- Holds two upright battery packs in a drone, each 88 wide x 68 x 218 mm high and 2.9 kg, side by side about 4 mm apart.
- Datum: the middle between the packs, at the top of two rails. The rails run fore and aft, 60 mm to each side, with M4 threads every 19 mm, one level with the datum.
- Each pack is tied by a webbing loop 25 mm wide and 1.2 mm thick that passes under the tray, 34 mm from the middle.
- Load: 2.5 g, 71 N a pack.
- Cross tubes 200 mm up leave a gap from 36 mm ahead to 55 mm behind.
- Lugs 255 mm up overhang the packs' front. A pack must rise, move 19 mm back, then lift out.
- Room at tray level: 68 mm ahead, 73 mm behind, 105 mm to each side.
- 40 a year.

Walls, strap slots and sunk screws in one piece suit sintered PA12, which needs no mould for 40 trays a year.

- **Floor 6 mm.** The screw heads sink 4 mm into it and stay under the packs. The 2 mm left under each head is ample: 142 N over four screws is 36 N each.
- **Screws 19 mm ahead of and behind the middle**, where a driver passes between the cross tubes.
- **Walls 24 mm above the floor.** A pack's top stands 224 mm over the rails, with about 31 mm below the lugs. It can therefore clear the walls before it moves back.
- **Strap slots 27 x 2.2 mm.** The wall is thickened to 4 mm round them and keeps 2.2 mm outside the strap.
- **A 3.4 mm rib** keeps the packs apart.
- **Six windows of 18 x 52 mm** save weight, clear of the screws.

The model, in CadQuery:

```python
"""Battery tray. Holds both packs upright under the wing; its screws lie sunk under them, where a driver passes between the cross tubes.

The brief's datum lies at x 0, y 144, z 13; ahead is -y, up is +z
"""

import cadquery as cq

THIN = 2
RAIL_X = 60
FLOOR_Z = 13
HOLE_PITCH = 19
BATTERY_Y = 144
BATTERY = (88, 68, 218)
BATTERY_GAP = 4
TRAY_T = 6
STRAP_X = 34
STRAP_W = 25
BATTERY_Z = FLOOR_Z + TRAY_T

inside, rim = (2 * BATTERY[0] + BATTERY_GAP + 0.6, BATTERY[1] + 0.6), FLOOR_Z + 30
under = cq.Workplane("XY", origin=(0, BATTERY_Y, FLOOR_Z))
floor = cq.Workplane("XY", origin=(0, BATTERY_Y, BATTERY_Z))

cavity = floor.rect(*inside).extrude(rim - BATTERY_Z)
divider = floor.rect(BATTERY_GAP - 0.6, inside[1]).extrude(rim - BATTERY_Z)
windows = (
    under.pushPoints([(s * x, 0) for x in (13, 38, 78) for s in (1, -1)])
    .rect(18, 52)
    .extrude(TRAY_T)
    .edges("|Z")
    .fillet(5)
)

part = (
    cq.Workplane("XY", origin=(0, BATTERY_Y, FLOOR_Z))
    .rect(inside[0] + 4, inside[1] + 4)
    .extrude(rim - FLOOR_Z)
    # the walls pass round the straps
    .pushPoints([(STRAP_X, 0), (-STRAP_X, 0)])
    .rect(STRAP_W + 8, inside[1] + 8)
    .extrude(rim - FLOOR_Z)
    .rarray(2 * STRAP_X, BATTERY[1] + 2, 2, 2)
    .rect(STRAP_W + 2, 2.2)
    .cutBlind(rim - FLOOR_Z)
    .cut(cavity)
    .union(divider)  # keeps the packs apart
    .cut(windows)
    .copyWorkplane(floor)
    .rarray(2 * RAIL_X, 2 * HOLE_PITCH, 2, 2)
    .cboreHole(4.5, 8.4, TRAY_T - THIN, depth=TRAY_T)
)

result = part
```
